Inside a variable vane pump, two bronze plates must be held a fixed distance apart while a rotor and a sliding cam ring move between them. Design the ring that does this.

- It stands in a 76 mm chamber, concentric with the rotor.
- Rotor and cam ring are both 15.46 mm wide and need 0.04 mm of total end play.
- The cam ring is 68 mm outside and 50 mm inside; the rotor is 45.4 mm. The cam ring works up to 2 mm off centre and must be stopped before it touches the rotor.
- Four parts reach the cam ring radially at mid-width, 90° apart: an 8 mm plunger nose, an 8 mm screw opposite it, and between them an 8.5 mm screw tip and a 6 mm screw, both 1 mm off the centreline.

The cover's four M8 screws clamp the plates on the ring; allow 15 kN for each. It runs in mineral oil. 400 a year.

The ring's width sets the pump's end play, so it is the one size held closely: both faces are ground to 15.512 mm, 0.052 mm more than the moving parts before it is clamped. It is turned from C45 tube, which wastes little on so thin a section.

The bore is the cam ring's safety stop. Cam ring and rotor would touch at (50 − 45.4) / 2 = 2.3 mm off centre. A 72.4 mm bore stops the cam ring at 2.2 mm, clear of its 2 mm working travel and still 0.1 mm short of the rotor. The 75.9 mm outside slips into the chamber. Its slack of 0.05 mm each way can take half of that 0.1 mm, so the bore is turned to 72.4 mm +0/−0.2 mm.

Four 11 mm windows let the screws and plunger through. The 8.5 mm tip, 1 mm off centre, passes with 0.25 mm to spare. Above and below each window 2.25 mm of width remains.

At the windows the section is about 331 mm², so 60 kN of clamping gives 181 MPa on average. C45 carries that without hardening.

The same load shortens the ring, though. Over its whole width the stress averages about 165 MPa, and 165 / 210 000 × 15.5 = 0.012 mm. A ring ground to 15.5 mm would therefore leave the clamped pump only 0.028 mm of end play, not the 0.04 mm it needs. Ground to 15.512 mm, the ring is squeezed to 15.5 mm and leaves the full 0.04 mm.

CAD program (build123d, mm):

```python
"""Spacer ring."""

import math
from build123d import *


class Cut:
    """A hole's tool (drill, flat, ream, bore, lead or tap), place and size."""
    def __init__(self, tool, at, way, d, depth, pitch=0):
        self.tool, self.at, self.way = tool, at, way
        self.d, self.depth, self.pitch = d, depth, pitch


RIGHT = (1, 0, 0)
LEFT = (-1, 0, 0)
BACK = (0, 1, 0)
FRONT = (0, -1, 0)
CHAMBER_D = 76
GAP = 15.5  # between the clamped plates
SPACER_W = GAP + 0.012  # the cover's screws squeeze the ring down to the gap
RING_D = 68
THROW = 2
SPACER_BORE, WINDOW = RING_D + 2 * THROW + 0.4, 11  # stops the ring before it can rub on the rotor
PLATE_D = CHAMBER_D - 0.1
POINT = 1 / (2 * math.tan(math.radians(59)))  # height of a drill's point, in diameters


def lead_mouth(cut):
    return cut.d + 2 * cut.depth * math.tan(math.radians(30))


def drillings(cuts):
    """The metal that a list of holes takes away."""
    holes = [Solid.make_cone(lead_mouth(c) / 2, c.d / 2, c.depth, Plane(c.at, z_dir=c.way)) if c.tool == "lead"
             else Solid.make_cylinder(c.d / 2, c.depth, Plane(c.at, z_dir=c.way)) for c in cuts]
    return holes + [Solid.make_cone(c.d / 2, 0, c.d * POINT, Plane(c.at, z_dir=c.way).offset(c.depth)) for c in cuts if c.tool == "drill"]


def turned(*profile):
    """A round body about z, from its corners as (diameter, z)."""
    with BuildPart() as body:
        with BuildSketch(Plane.XZ):
            Polygon(*[(d / 2, z) for d, z in profile], align=None)
        revolve(axis=Axis.Z)
    return body.part


def sleeve(bore, d, z0, z1):
    return turned((bore, z0), (d, z0), (d, z1), (bore, z1))


WINDOW_CUTS = [Cut("drill", tuple(-PLATE_D / 2 * Vector(way)), way, WINDOW, 4) for way in (RIGHT, LEFT, BACK, FRONT)]  # for three screws and the plunger

with BuildPart() as spacer:
    add(sleeve(SPACER_BORE, PLATE_D, -SPACER_W / 2, SPACER_W / 2))
    add(drillings(WINDOW_CUTS), mode=Mode.SUBTRACT)

result = spacer.part
```
